The recess in the front of a prosthetic foot's metal ankle head needs closing against mud, flush with the head's curved face, by something a technician can press in and pull out without tools. The recess is a slot 13 mm wide and 45.5 mm long with round ends, 3 to 6 mm deep; from the centre of its floor, a dovetail groove 1.6 mm deep with 45° sides runs along each long wall for 6 mm up and down, and an M8 bolt on the centreline 11.7 mm below stands about 1 mm out of the floor on its axis, and 2 mm at its lower edge. It carries no load but knocks, and 1,500 are needed a year.

Pressing in by hand, with nothing to unscrew, asks for a soft snap fit, so I mould the cap in TPU.

Its outline is the slot less 0.1 mm, and its front follows the head's own curve. Two barbs, each 12 mm long, stand 0.6 mm out at the floor and spring into the dovetail grooves. Their tips are bevelled by 0.8 mm to lead them in, which starts each barb 0.2 mm inside the slot's wall. A bevel of 0.4 mm would be too little: at the floor each barb would still stand 0.2 mm outside the wall, and land on its rim.

The cap is hollow from behind. That leaves side walls of about 2 mm, which give way as the barbs pass, and makes room for the end of the bolt. The hollow has 2° of draft, so that the core pulls out cleanly.

The cap lies flush, with 0.05 mm round it, and a plain one would offer nothing to grip. So a nail notch runs across its upper end, about 3 mm deep, and reaches 1 mm further in under a lip about 1.3 mm thick, which is soft enough to spring off the mould. The notch is 3 mm long, which makes it 11 mm wide at the lip; at 2 mm the round end would leave only 9 mm, too narrow for many nails. Under it 2 mm of TPU still keep the mud out, and the hollow ends 3 mm sooner there, which leaves a 2 mm wall.

The nail only has to lift this end. From the barbs to the lip it is a soft strip 14 mm long, with a second moment of area of about 20 mm⁴. At a modulus of 50 MPa it rises 5 mm under 3 × 50 × 20 × 5 / 14³ = 5.5 N, and finger and thumb can then peel the cap out.

The part in build123d (millimetres):

```python
"""Adapter cap: it closes the recess in the adapter, the foot's metal ankle head.

X runs across the foot, y toward the heel and z up from the ground. The centre of the recess's floor
is at (0, -7.7, 156), and the recess opens forward and 20 degrees downward.
A side view is a list of corners (y, z) or (y, z, radius)."""

import functools
import math
from build123d import *

THROUGH = 60  # a prism this long to each side spans the whole head
DRAFT = 1
HEIGHT = 194
INNER_T = 2  # the cap's front and side walls
LEAD_IN = 0.4
PYRAMID_H = 10.5
DOME_R = 25
DOME_FLAT_D = 23
ADAPTER_D = 41
ADAPTER_BOTTOM = 129.5
DOME_TOP = HEIGHT - PYRAMID_H
DOME_CENTRE = DOME_TOP - math.sqrt(DOME_R**2 - (DOME_FLAT_D / 2) ** 2)
DOME_RIM = DOME_CENTRE + math.sqrt(DOME_R**2 - (ADAPTER_D / 2) ** 2)
ADAPTER_FACE = [(-23.5, 180), (-13.8, 165, 25), (-6.5, ADAPTER_BOTTOM, 16), (ADAPTER_D, ADAPTER_BOTTOM)]
RECESS_W, RECESS_L, RECESS_TILT = 13, 45.5, 20
RECESS = Plane(Location((0, -7.7, 156), (90 + RECESS_TILT, 0, 0)))
GROOVE_DEPTH = 1.6
GROOVE_L = 12
CAP_PLAY, CAP_BARB, BARB_BEVEL = 0.1, 0.6, 0.8  # the bevel starts each barb inside the recess's wall
NOTCH_L, NOTCH_UNDER, NOTCH_H = 3, 1, 1.3  # the nail notch's length, its reach under the lip, and the gap there


def trace(corners):
    """A side view's line, with its corners rounded."""
    with BuildLine() as line:
        FilletPolyline([c[:2] for c in corners], radius=[c[2] for c in corners[1:-1]])
    return line.wire()


def closed(corners, *points):
    """The face that a side view and some further points enclose."""
    with BuildSketch() as face:
        with BuildLine():
            add(trace(corners))
            Polyline(corners[-1][:2], *points, corners[0][:2])
        make_face()
    return face.sketch


def across(face, half=THROUGH):
    """A face of the side view, drawn out to both sides."""
    with BuildPart() as prism:
        extrude(Plane.YZ * face, amount=half, both=True)
    return prism.part


def up_to(corners, z):
    """All that lies between a side view and the level z."""
    return across(closed(corners, (corners[-1][0], z), (corners[0][0], z)))


@functools.cache
def adapter_body():
    """The turned dome and barrel, with the front face."""
    with BuildPart() as body:
        with BuildSketch(Plane.XZ):
            with BuildLine():
                Polyline((DOME_FLAT_D / 2, DOME_TOP), (0, DOME_TOP), (0, ADAPTER_BOTTOM), (ADAPTER_D / 2, ADAPTER_BOTTOM), (ADAPTER_D / 2, DOME_RIM))
                RadiusArc((DOME_FLAT_D / 2, DOME_TOP), (ADAPTER_D / 2, DOME_RIM), DOME_R)
            make_face()
        revolve(axis=Axis.Z)
        add(up_to(ADAPTER_FACE, HEIGHT), mode=Mode.INTERSECT)
    return body.part


with BuildPart() as cap:
    with BuildSketch(RECESS):
        SlotOverall(RECESS_L - CAP_PLAY, RECESS_W - CAP_PLAY, rotation=90)
    extrude(amount=DOME_R)
    chamfer(cap.faces().sort_by(Axis(RECESS.origin, RECESS.z_dir))[0].edges(), LEAD_IN)
    add(adapter_body(), mode=Mode.INTERSECT)
    # Two barbs snap into the grooves
    tip, top = RECESS_W / 2 + CAP_BARB, GROOVE_DEPTH - CAP_BARB - CAP_PLAY
    with BuildSketch(Plane(RECESS.origin, x_dir=RECESS.x_dir, z_dir=-RECESS.y_dir)):
        Polygon((0, 0), (tip - BARB_BEVEL, 0), (tip, BARB_BEVEL), (tip, top), (tip - GROOVE_DEPTH, top + GROOVE_DEPTH), (0, top + GROOVE_DEPTH), align=None)
        mirror(about=Plane.YZ)
    extrude(amount=GROOVE_L / 2, both=True)
    # Hollow from behind, but not under the nail notch
    with BuildPart(mode=Mode.SUBTRACT):
        with BuildSketch(RECESS), Locations((0, -NOTCH_L / 2)):
            SlotOverall(RECESS_L - 3 * INNER_T - NOTCH_L, RECESS_W - 2 * INNER_T, rotation=90)
        extrude(amount=RECESS_W, taper=2 * DRAFT)
        add(Pos(-INNER_T * RECESS.z_dir) * adapter_body(), mode=Mode.INTERSECT)
    # A nail notch across the upper end reaches under a lip; its floor still closes the recess
    lip, under = RECESS_L / 2 - NOTCH_L, INNER_T + NOTCH_H
    with BuildSketch(Plane(RECESS.origin, x_dir=RECESS.y_dir, z_dir=RECESS.x_dir)):
        Polygon((lip - NOTCH_UNDER, INNER_T), (RECESS_L, INNER_T), (RECESS_L, DOME_R), (lip, DOME_R), (lip, under), (lip - NOTCH_UNDER, under), align=None)
    extrude(amount=RECESS_W, both=True, mode=Mode.SUBTRACT)

result = cap.part
```
